Design the piece that insulates the rear half of a stepper's stator and carries its terminal board.

Datum is the stack's end face and axis. The stack is 26 mm long; a similar piece enters from the far end. Its eight slots lie midway between poles spaced at 45°. The poles are 3.5 mm wide, the slot bottoms lie 18.4 mm and the backs of the pole shoes 12.1 mm from the axis, and the mouths are 1.2 mm wide. A 1 mm needle winds 40 turns of 0.45 mm wire on each pole; the coil ends build up 3.3 mm high.

The board is 0.8 mm thick, with 1.5 mm holes on an 18.4 mm radius at ±22.5° and ±67.5° from the lead side. It must clear the coils and the wires that cross them. The end bell leaves an eight-sided room, 19.3 mm from axis to flat and 6.3 mm deep.

The copper may reach 120 °C. 20,000 a year.

One moulding can line eight slots, guide the wire and hold the board. PA6-GF30 stands 120 °C and stays stiff under the wire's pull.

The liners reach 12.9 mm into the slots, so two pieces nearly meet in the middle of the stack. Their walls are 0.88 mm, because every tenth more costs copper. Inside and outside taper together by 0.5°, which keeps the wall even. The liner's mouth is 1.6 mm, wider than the iron's, so the needle doesn't catch on it.

A 0.9 mm end plate carries the coil ends. With 3.3 mm of winding they reach 4.2 mm, so rim and cheeks rise to 4.8 mm and leave 0.6 mm under the board for crossing wires.

Eight 1.4 mm posts stand at the slot corners. Four guide wires. The other four pass through the board and are heat-staked into flat heads, 2.4 mm across and 0.3 mm high. The heads end at 5.9 mm, 0.4 mm short of the bell.

The model, in CadQuery:

```python
"""Rear insulator."""

from math import cos, radians, sin, tan
import cadquery as cq

POLES = 8
POLE_W = 3.5
YOKE = 18.4
SHOE = 12.1
HALF_POLE = 180 / POLES
LINER, LINER_PLAY, LINER_DRAFT, LINER_L = 0.88, 0.02, 0.5, 12.9
LINER_LEAN = LINER_L * tan(radians(LINER_DRAFT))
LINER_INSET = LINER_PLAY + LINER + LINER_LEAN
LINER_MOUTH, CHEEK_D = 1.6, 23.6
END_PLATE, RIM, RIM_H = 0.9, YOKE - LINER_PLAY, 4.8
POST_D, POST_R, POST_H = 1.4, 18.4, 6
STAKE_D, STAKE_H = 2.4, 0.3  # heads of the posts that hold the board; flat, to clear the cast floor of the bell
COIL_IN = 13.1
BOARD_T = 0.8


def polar(radius, angle):
    return radius * cos(radians(angle)), radius * sin(radians(angle))


def octagon(apothem, z, height, rotation=HALF_POLE):
    """An eight-sided prism that stands on z."""
    return (
        cq.Workplane("XY", origin=(0, 0, z))
        .polygon(POLES, 2 * apothem / cos(radians(HALF_POLE)))
        .extrude(height)
        .rotate((0, 0, 0), (0, 0, 1), rotation)
    )


def at_slot(body, k):
    """Turn a body that lies along +x into slot k."""
    return body.rotate((0, 0, 0), (0, 0, 1), (2 * k + 1) * HALF_POLE)


def slot_points(inset=0):
    """Corners of the winding slot that lies along +x, moved in from the iron by inset."""
    c, s = cos(radians(HALF_POLE)), sin(radians(HALF_POLE))
    bottom, side, shoe = YOKE - inset, POLE_W / 2 + inset, SHOE + inset
    outer = (bottom * c + side * s, bottom * s - side * c)
    inner = (shoe, (shoe * s - side) / c)
    return [(bottom / c, 0), outer, inner, (inner[0], -inner[1]), (outer[0], -outer[1])]


def slot_wire(inset, z):
    return cq.Wire.makePolygon([cq.Vector(x, y, z) for x, y in slot_points(inset)], close=True)


def slot_window():
    """The room inside one liner. It narrows toward the middle of the stack as the outside does, so the wall is even."""
    top = slot_wire(LINER_INSET - LINER_LEAN * (1 + END_PLATE / LINER_L), END_PLATE)
    return cq.Workplane(obj=cq.Solid.makeLoft([top, slot_wire(LINER_INSET, -LINER_L)], True))


def insulator_shell():
    """Lines half the length of each slot and carries the coil ends; z = 0 lies on the stack."""
    inside = LINER_INSET - LINER_LEAN * (1 + END_PLATE / LINER_L)
    liner = cq.Workplane(
        obj=cq.Solid.makeLoft([slot_wire(LINER_PLAY, 0), slot_wire(LINER_PLAY + LINER_LEAN, -LINER_L)], True)
    )

    top = LINER_MOUTH / 2
    low = top + (END_PLATE + LINER_L) * tan(radians(LINER_DRAFT))
    mouth = (
        cq.Workplane("YZ")
        .polyline([(-top, END_PLATE), (-low, -LINER_L), (low, -LINER_L), (top, END_PLATE)])
        .close()
        .extrude(SHOE + 2)
    )
    window = slot_window().union(mouth)

    insulator = octagon(RIM, 0, END_PLATE).cut(cq.Workplane("XY").circle(CHEEK_D / 2).extrude(END_PLATE))
    for k in range(POLES):
        insulator = insulator.union(at_slot(liner, k))
    for k in range(POLES):
        insulator = insulator.cut(at_slot(window, k))

    # the rim outside the coils, and a cheek inside each
    height = RIM_H - END_PLATE
    rim = octagon(RIM, END_PLATE, height).cut(octagon(YOKE - inside, END_PLATE, height))
    plate_top = cq.Workplane("XY", origin=(0, 0, END_PLATE))
    cheeks = (
        octagon(COIL_IN - LINER_PLAY, END_PLATE, height)
        .intersect(octagon(SHOE + inside, END_PLATE, height, rotation=0))
        .cut(plate_top.circle(CHEEK_D / 2).extrude(height))
        .cut(plate_top.polarArray(SHOE, HALF_POLE, 360, POLES).rect(4, LINER_MOUTH).extrude(height))
    )
    return insulator.union(rim).union(cheeks)


def rib_wire(r, z):
    """Round toward the coils, square toward the yoke."""
    return (
        cq.Workplane("XY", origin=(POST_R, 0, z))
        .moveTo(0, r)
        .threePointArc((-r, 0), (0, -r))
        .lineTo(POST_D / 2 + (r - POST_D / 2), -r)
        .lineTo(r, r)
        .close()
        .val()
    )


BOARD_HOLES = [polar(POST_R, k * HALF_POLE) for k in (-3, -1, 1, 3)]
staked = True  # as fitted; the mould is cut to False, with straight posts that stand 0.88 mm above the board

insulator = insulator_shell()

# each post stands on a rib that runs down the corner of its slot
rib_foot = POST_D / 2 + (RIM_H + LINER_L) * tan(radians(LINER_DRAFT))
rib = cq.Workplane(obj=cq.Solid.makeLoft([rib_wire(POST_D / 2, RIM_H), rib_wire(rib_foot, -LINER_L)], True))
for k in range(POLES):
    insulator = insulator.union(at_slot(rib, k))

rim_top = cq.Workplane("XY", origin=(0, 0, RIM_H))
posts = (
    rim_top.pushPoints([(-x, y) for x, y in BOARD_HOLES])
    .circle(POST_D / 2)
    .extrude(POST_H - RIM_H)
    .edges(">Z")
    .chamfer(0.2)
)
board_posts = rim_top.pushPoints(BOARD_HOLES).circle(POST_D / 2).extrude(BOARD_T)
d = STAKE_D if staked else POST_D
heads = (
    cq.Workplane("XY", origin=(0, 0, RIM_H + BOARD_T))
    .pushPoints(BOARD_HOLES)
    .circle(d / 2)
    .extrude(STAKE_H * (STAKE_D / d) ** 2)
)

result = insulator.union(posts).union(board_posts).union(heads)
```
